Behind the sloping front of a bench instrument, one part must join the touch display, its bezel and the front frame to the steel chassis.

All sizes are in mm from the middle of the bezel's screen opening, level with the bezel's face: x across, y up the slope, z outward.

- Chassis walls have inner faces at x ±154.5. M3 screws come through them at z -31, y -30 and 35.
- The display is 203 x 146, 480 g, with its back at z -14.5 and M3 threads at (±92, ±60). Its plug leaves the back at (50, -20).
- Bezel bosses end at z -14.5, at x ±118, y -62 and 66. Frame bosses end there too, at x ±147, y -48 and 52. Both take 2.9 tapping screws from behind.
- A second plug needs a way through at (-124, 9).
- A tap of 5 N may move the screen by 0.5 at most.
- 2,500 are needed each year.

All the bosses and the display's back end in one plane, so a flat sheet can hold the whole front. I laser it from 1.52 mm galvanised steel and bend an ear back at each side to meet the chassis.

The flat is 302 x 146. Treated as a bare strip resting freely at the walls, 309 apart, it sags under 5 N by 5 x 309³ / (48 x 200,000 x 42.7) = 0.36 mm. The ears and the display stiffen it further.

The ears are 80 mm long, from y -38 to 42. That keeps the bends clear of the frame's screws at y -48 and 52. Each ear has two M3 clinch nuts, since the screws enter from outside the walls.

Twelve 3.4 mm holes serve display, bezel and frame. Two windows of 26 x 26 let the plugs through with room for fingers.

CAD program (build123d, mm):

```python
"""Display bracket."""

from build123d import *

BEZEL_T = 2.5
DISPLAY = (203, 146, 12)
BRACKET_Z = -BEZEL_T - DISPLAY[2]
BEZEL_SCREWS = [(x, y) for x in (-118, 118) for y in (-62, 66)]
FRAME_SCREWS = [(x, y) for x in (-147, 147) for y in (-48, 52)]
DISPLAY_SCREWS = [(x, y) for x in (-92, 92) for y in (-60, 60)]
DISPLAY_PLUG, USB_PLUG = (50, -20), (-124, 9)
EAR_SCREWS = [(-30, -31), (35, -31)]
SHEET = 1.52
CLINCH = {3: 4.2, 4: 5.4, 5: 6.4}  # holes for self-clinching nuts, by thread
CHASSIS_HALF = 156
INNER_HALF = CHASSIS_HALF - SHEET
CUT = Mode.SUBTRACT


def cross_pegs(places, x0, x1, d):
    """Holes along x at (y, z) places, on both sides."""
    return [Solid.make_cylinder(d / 2, x1 - x0, Plane((s * x0, y, z), z_dir=(s, 0, 0))) for y, z in places for s in (-1, 1)]


def folded(plane, middle_line, t, start, end):
    """Sheet of thickness t along a bent line, with an inside radius of t."""
    with BuildPart() as sheet:
        with BuildSketch(plane.offset(start)):
            with BuildLine():
                FilletPolyline(*middle_line, radius=1.5 * t)
            trace(line_width=t)
        extrude(amount=end - start, dir=plane.z_dir)
    return sheet.part


mid, z = INNER_HALF - SHEET / 2, BRACKET_Z - SHEET / 2
with BuildPart() as bracket:
    add(folded(Plane.XZ, [(-mid, -38), (-mid, z), (mid, z), (mid, -38)], SHEET, -42, 38))
    with BuildSketch(Plane.XY.offset(BRACKET_Z)):
        Rectangle(2 * (INNER_HALF - 2 * SHEET) - 1, 146)
    extrude(amount=-SHEET)
    with BuildSketch(Plane.XY.offset(BRACKET_Z)):
        with Locations(*BEZEL_SCREWS, *FRAME_SCREWS, *DISPLAY_SCREWS):
            Circle(1.7)
        with Locations(DISPLAY_PLUG, USB_PLUG):
            Rectangle(26, 26)
    extrude(amount=-SHEET, mode=CUT)
    add(cross_pegs(EAR_SCREWS, INNER_HALF - SHEET, INNER_HALF, CLINCH[3]), mode=CUT)

result = bracket.part
```
